- Closes the service openings in a robot's belt housing against dust and water jets. It comes off when belts are tensioned.
- Datum: the middle of the housing's side face, which is 55 mm wide (x), reaches further toward negative x between y = −48 and 48, and runs past ±120 mm in length (y). The corner with x below −4.5 and y below −48 is missing.
- Openings: 18 × 42 mm centred at (13.5, −39); 30 × 70 mm at (6.5, 55); a 7 mm hole at (−15.5, 12).
- M4 threads at (−19, −38), (−19, 113), (19, 113), (11, −113) and (8, −10).
- No load but handling.
- 300 a year.

The lid only has to lie flat and cover three openings, so it is a plain sheet with no bend: 52 × 240 mm, laser-cut from 3 mm S235, tumbled to take off the burr and painted.

Its outline stays 1.5 mm inside the face's long edges and follows the missing corner at the same distance, so no edge sticks out to catch a cable. At the tightest place the sheet still overlaps an opening by 3.5 mm. That is too narrow for a gasket, so it is bedded in sealant.

Five clearance holes of 4.5 mm match the housing's threads. One of them lies between the two windows and holds the sheet down there. The longest gap between neighbouring screws is 151 mm, which is why I stay at 3 mm and don't go thinner.

CAD program (CadQuery, mm):

```python
"""Belt lid. x and y run from the middle of the housing's side face. The face at z = 3 lies on the housing, and z = 0 is the outside."""

import cadquery as cq

CLEARANCE = {3: 3.4, 4: 4.5, 5: 5.5, 6: 6.6, 8: 9, 10: 11, 12: 13.5, 16: 17.5, 20: 22}  # ISO 273 medium

ARM_OFFSET = 120  # y of the lid's middle on the robot's arm
MOTOR_RISER = 96
MOTOR_FACE = -240
A4_PULLEY, A5_PULLEY = -200, -223  # rear faces
A4_MOTOR_FACE = MOTOR_FACE + A4_PULLEY - A5_PULLEY  # x on the robot's arm where the housing's missing corner begins
BELT_LID, BELT_LID_AT, BELT_LID_SCREWS = (52, 240, 3), (-212.5, ARM_OFFSET), [(-19, -38), (-19, 113), (19, 113), (11, -113), (8, -10)]

corner_x = A4_MOTOR_FACE + 1.5 - BELT_LID_AT[0]
corner_y = 1.5 - MOTOR_RISER / 2

corner = (
    cq.Workplane("XY")
    .box(BELT_LID[0], BELT_LID[1], BELT_LID[2], centered=False)
    .translate((corner_x - BELT_LID[0], corner_y - BELT_LID[1], 0))
)

lid = (
    cq.Workplane("XY")
    .box(*BELT_LID, centered=(True, True, False))
    .edges("|Z")
    .fillet(4)
    .cut(corner)
)

result = (
    lid.faces(">Z")
    .workplane(origin=(0, 0, BELT_LID[2]))
    .pushPoints(BELT_LID_SCREWS)
    .hole(CLEARANCE[4])
)
```
